- Holds a small gearmotor down on a robot's circuit board and covers its open gears.
- Datum: board surface z = 0; y outward from the robot's centre; motor axis at x = 0, z = 5.
- Gearbox: 12 wide, 10 high, corners rounded 0.5, y = 51.5 to 60.5. Can: 12 round with 10 mm flats, y = 38 to 51.5. On the outer face, a 3.9 boss and a 3 mm shaft.
- The board ends at y = 53. M2 screws come up through it at (±9.5, 45.5) and stand 4.4 above it.
- The wheel turns round the gearbox: beyond y = 54, stay within 24 mm diameter about the axis and short of y = 63.
- Loads: 3.2 N upward at y = 63.5; 0.19 N m about the axis if the wheel is held.
- Motors vary slightly in height; no rattle.
- 1,000 a year.

The piece is a close-fitting shell with a different section over the gears and the can. At 1,000 a year a simple ABS mould pays. It parts at the foot: the core forms the motor's room from below, so there are no side cores. Walls are 1.2 with 1° draft.

A square hood fits the gearbox with 0.1 all round at its top, and a little more below from the draft. Behind it a round saddle fits the can. The gearbox's upper corners can't enter the saddle, so it is caught lengthwise between that shoulder and the end wall. A slot, open below, lets the boss and shaft drop in.

The saddle's roof stands 0.55 above the can, for a 0.8 foam pad that takes up the motor's variation. The hood ends at y = 62, 1 mm short of the limit. It is open below, though, and with a board that ends at y = 53 the outer 7.5 mm of the gearbox lie bare to the floor. The board's designer is therefore asked for a tongue 15 wide under each hood, out to y = 62; the hood's foot is flat at z = 0 to meet it. At 1.6 thick, its corners lie 10 from the axis, inside the wheel's 12.

Two ears stand flat on the board. Each has a 1.8 floor and a hexagon pocket 4.05 across flats, with an upright crush rib 0.15 high on each flat. M2 nuts measure 3.82 to 4.00: a plain pocket of 3.92 is tight on a full-size nut, but the smallest has 0.1 play in it and falls out. The ribs leave 3.75 between them and grip them all, by 0.07 to 0.25. With the screws 19 apart, a held wheel adds 190/19 = 10 N to one and takes it off the other.

The part in FreeCAD (millimetres):

```python
"""Motor bracket."""

import FreeCAD as App
import Part
from FreeCAD import Vector
from math import cos, radians, sin, tan

M2_CLEAR = 2.4
MOTOR_W, MOTOR_H = 12, 10
GEARBOX_L = 9
GEAR_PLATE_R = 0.5
BUSH_D = 3.9
MOTOR_FACE_Y = 60.5
BRACKET_WALL, BRACKET_PLAY, BRACKET_DRAFT = 1.2, 0.1, 1
MOTOR_PAD_ROOM = 0.55
HOOD_H, SADDLE_H, SADDLE_AXIS = MOTOR_H + BRACKET_PLAY, MOTOR_H + MOTOR_PAD_ROOM, MOTOR_H / 2
BRACKET_SCREW, BRACKET_BLEND = (9.5, 45.5), 0.8
EAR_W, EAR_H, EAR_FLOOR = 7.4, 3.4, 1.8
NUT_POCKET, NUT_RIB = 4.05, 0.15  # across flats; a crush rib on each flat leaves 3.75, for M2 nuts of 3.82 to 4
BRACKET_IN_Y = BRACKET_SCREW[1] - EAR_W / 2
POCKET_HALF = MOTOR_W / 2 + BRACKET_PLAY
GEARBOX_Y = (MOTOR_FACE_Y - GEARBOX_L - BRACKET_PLAY, MOTOR_FACE_Y + BRACKET_PLAY)
SADDLE_END_Y = GEARBOX_Y[0] + 1
UP = Vector(0, 0, 1)


def edges_along_y(shape, z):
    """The edges at height z that run parallel to the Y axis."""
    return [e for e in shape.Edges if e.BoundBox.XLength < 0.01 and abs(e.CenterOfMass.z - z) < 0.01]


def drafted(x_half, y0, y1, z0, z1):
    """A block that has these sizes at its top and widens downward by the draft."""
    def outline(grow, z):
        x, front, back = x_half + grow, y0 - grow, y1 + grow
        return Part.makePolygon([Vector(-x, front, z), Vector(x, front, z), Vector(x, back, z),
                                 Vector(-x, back, z), Vector(-x, front, z)])

    lean = (z1 - z0) * tan(radians(BRACKET_DRAFT))
    return Part.makeLoft([outline(lean, z0), outline(0, z1)], True, True)


def arch(radius, top, bottom, y0, y1):
    """Round about the motor's axis and flat on top, with drafted legs."""
    draft, axis = radians(BRACKET_DRAFT), SADDLE_AXIS
    knee = (radius * cos(draft), axis + radius * sin(draft))
    foot = (knee[0] + (knee[1] - bottom) * tan(draft), bottom)
    left_knee, right_knee = Vector(-knee[0], y0, knee[1]), Vector(knee[0], y0, knee[1])
    left_foot, right_foot = Vector(-foot[0], y0, bottom), Vector(foot[0], y0, bottom)
    profile = Part.Wire([
        Part.LineSegment(left_knee, left_foot).toShape(),
        Part.LineSegment(left_foot, right_foot).toShape(),
        Part.LineSegment(right_foot, right_knee).toShape(),
        Part.Arc(right_knee, Vector(0, y0, axis + radius), left_knee).toShape(),
    ])
    body = Part.Face(profile).extrude(Vector(0, y1 - y0, 0))
    return body.cut(Part.makeBox(2 * radius, y1 - y0, radius, Vector(-radius, y0, top)))


def ears():
    """A drafted slot shape that reaches from one screw to the other."""
    x, y = BRACKET_SCREW
    r = EAR_W / 2
    r_top = r - EAR_H * tan(radians(BRACKET_DRAFT))
    section = Part.makePolygon([Vector(-x, y - r, 0), Vector(-x, y + r, 0), Vector(-x, y + r_top, EAR_H),
                                Vector(-x, y - r_top, EAR_H), Vector(-x, y - r, 0)])
    middle = Part.Face(section).extrude(Vector(2 * x, 0, 0))
    ends = []
    for side, turn in ((x, -90), (-x, 90)):
        center = Vector(side, y, 0)
        ends.append(Part.makeCone(r, r_top, EAR_H, center, UP, 180).rotated(center, UP, turn))
    return middle.multiFuse(ends).removeSplitter()


def nut_pocket(x, y):
    """A hexagon with two flats across X."""
    flat = NUT_POCKET / 2
    corner = flat / cos(radians(30))
    points = [Vector(x + corner * cos(radians(a)), y + corner * sin(radians(a)), EAR_FLOOR)
              for a in range(30, 390, 60)]
    pocket = Part.Face(Part.makePolygon(points + points[:1])).extrude(Vector(0, 0, MOTOR_H))
    for a in range(0, 360, 60):  # half-round crush ribs
        center = Vector(x + flat * cos(radians(a)), y + flat * sin(radians(a)), EAR_FLOOR)
        pocket = pocket.cut(Part.makeCylinder(NUT_RIB, MOTOR_H, center))
    return pocket


def bracket_outside():
    """Saddle over the can, hood over the gears, and two ears that stand flat on the board, with tight pockets for M2 nuts."""
    half, top = POCKET_HALF + BRACKET_WALL, SADDLE_H + BRACKET_WALL
    x, y = BRACKET_SCREW
    hood = drafted(half, GEARBOX_Y[0] - BRACKET_WALL, GEARBOX_Y[1] + BRACKET_WALL, 0, HOOD_H + BRACKET_WALL)
    hood = hood.makeFillet(BRACKET_WALL, edges_along_y(hood, HOOD_H + BRACKET_WALL))
    saddle = arch(half, top, 0, 0, SADDLE_END_Y + BRACKET_WALL).common(
        drafted(2 * half, BRACKET_IN_Y, MOTOR_FACE_Y, 0, top + 1))
    body = hood.fuse(saddle).removeSplitter()
    body = body.fuse(ears()).removeSplitter()
    body = body.makeFillet(BRACKET_BLEND, edges_along_y(body, EAR_H))
    return body.cut(nut_pocket(x, y)).cut(nut_pocket(-x, y))


def bracket_inside():
    # The motor's room, open below: the gearbox is caught between the end wall and the saddle, whose roof takes the pad
    x, y = BRACKET_SCREW
    room = drafted(POCKET_HALF, *GEARBOX_Y, 0, HOOD_H)
    room = room.makeFillet(GEAR_PLATE_R, edges_along_y(room, HOOD_H))
    room = room.fuse(arch(POCKET_HALF, SADDLE_H, 0, BRACKET_IN_Y - 1, SADDLE_END_Y))
    room = room.fuse(arch(BUSH_D / 2 + 0.3, SADDLE_H, 0, MOTOR_FACE_Y - 1, MOTOR_FACE_Y + 3))
    screws = [Part.makeCylinder(M2_CLEAR / 2, EAR_FLOOR, Vector(side, y, 0)) for side in (x, -x)]
    return room.multiFuse(screws).removeSplitter()


result = bracket_outside().cut(bracket_inside()).removeSplitter()
Part.show(result)
```
